- Presses welding wire into a driven roll. Datum: the arm's pivot; y points toward the wire, z up.
- Pivot: a fixed journal of 7.96 mm, 10.2 mm long.
- Idler: a 626 ball bearing, 6 × 19 × 6 mm, on an M6 screw at y = 14, z = 11. It touches the wire, which is at welding voltage; the pivot must not be.
- Spring: 34 N toward +y at z = 74, from a 9 mm cup on a stud with a 5 mm sleeve. The cup's face meets the arm at y = 1.
- The stud swings upward to release the arm. The arm then opens by thumb through at least 20°, and needs a stop.
- A fixed floor lies at z = -9.
- Copper dust and some warmth.
- 20 a year.

Insulation settles the material: the idler is live and the pivot isn't, so the arm itself is the insulator. It is milled from phenolic laminate, 10 mm thick, which leaves 0.2 mm of end play on the journal.

- The lever multiplies the spring: 34 × 74 / 11 = about 230 N on the wire.
- Above the idler the bar is 11 mm deep. There the spring bends it with 34 × 50 = 1,700 N mm, and 1,700 / 202 is 8.4 MPa, low for laminate.
- The pivot hole is reamed 8 mm, since an error there shows several times larger at the spring.
- The idler's screw threads straight into the arm.
- A 5.4 mm fork, open at the top, lets the stud swing up and out without touching the spring's setting.
- A 13 mm tab takes the thumb. The heel meets the floor at 24°, so no separate stop is needed.

The model, in FreeCAD:

```python
"""Pressure arm. Of laminate. With the stud swung up out of its fork, the thumb tab opens it until its heel meets the floor. Its origin is the pivot."""

import math

import FreeCAD as App
import Part
from FreeCAD import Vector

ROLL_Z = 1975
IDLER_Y = -10
ARM_PIVOT = (-24, ROLL_Z - 11)
PIVOT_D = 8
PRESSURE_Z = 2038
PRESSURE_Y = -23
PRESSURE_FORK_W = 5.4
STUD_SLEEVE_D = 5
FORK_FLOOR = PRESSURE_Z - STUD_SLEEVE_D / 2 - ARM_PIVOT[1]
CUP_RAMP = 7


def prism(x, points, height):
    """An outline of (y, z, corner radius), extruded along X from the plane at x."""
    corners = [Vector(x, y, z) for y, z, radius in points]
    arcs = []
    for i, corner in enumerate(corners):
        radius = points[i][2]
        back = (corners[i - 1] - corner).normalize()
        ahead = (corners[(i + 1) % len(corners)] - corner).normalize()
        half = back.getAngle(ahead) / 2
        reach = radius / math.tan(half)
        middle = (back + ahead).normalize() * (radius / math.sin(half) - radius)
        arcs.append((corner + back * reach, corner + middle, corner + ahead * reach))
    edges = []
    for i, (start, middle, end) in enumerate(arcs):
        edges.append(Part.Arc(start, middle, end).toShape())
        edges.append(Part.LineSegment(end, arcs[(i + 1) % len(arcs)][0]).toShape())
    return Part.Face(Part.Wire(edges)).extrude(Vector(height, 0, 0))


def drilled(shape, y, z, d, depth):
    return shape.cut(Part.makeCylinder(d / 2, depth, Vector(-5, y, z), Vector(1, 0, 0)))


(y, z), front = ARM_PIVOT, PRESSURE_Y - ARM_PIVOT[0]
top = PRESSURE_Z - z + 10
arm = prism(-5, [(-8, -7, 2), (7, -7, 5), (21, 7, 4), (21, 15, 4), (12, 24, 4), (12, top, 2), (front + CUP_RAMP, top, 2), (front, top - CUP_RAMP, 2),
                 (front, 58, 4), (-12, 58, 2), (-12, 52, 2), (front, 50, 4), (front, 16, 4), (-8, 8, 4)], 10)
arm = drilled(arm, 0, 0, PIVOT_D, 10)  # H7
arm = drilled(arm, IDLER_Y - y, ROLL_Z - z, 6, 10)  # M6

# Fork, open at the top and round at its floor
r = PRESSURE_FORK_W / 2
left, right = Vector(-r, front, FORK_FLOOR + r), Vector(r, front, FORK_FLOOR + r)
fork = Part.Wire([
    Part.Arc(left, Vector(0, front, FORK_FLOOR), right).toShape(),
    *Part.makePolygon([right, Vector(r, front, top + 1), Vector(-r, front, top + 1), left]).Edges,
])
arm = arm.cut(Part.Face(fork).extrude(Vector(0, 12, 0)))

result = arm
Part.show(result)
```
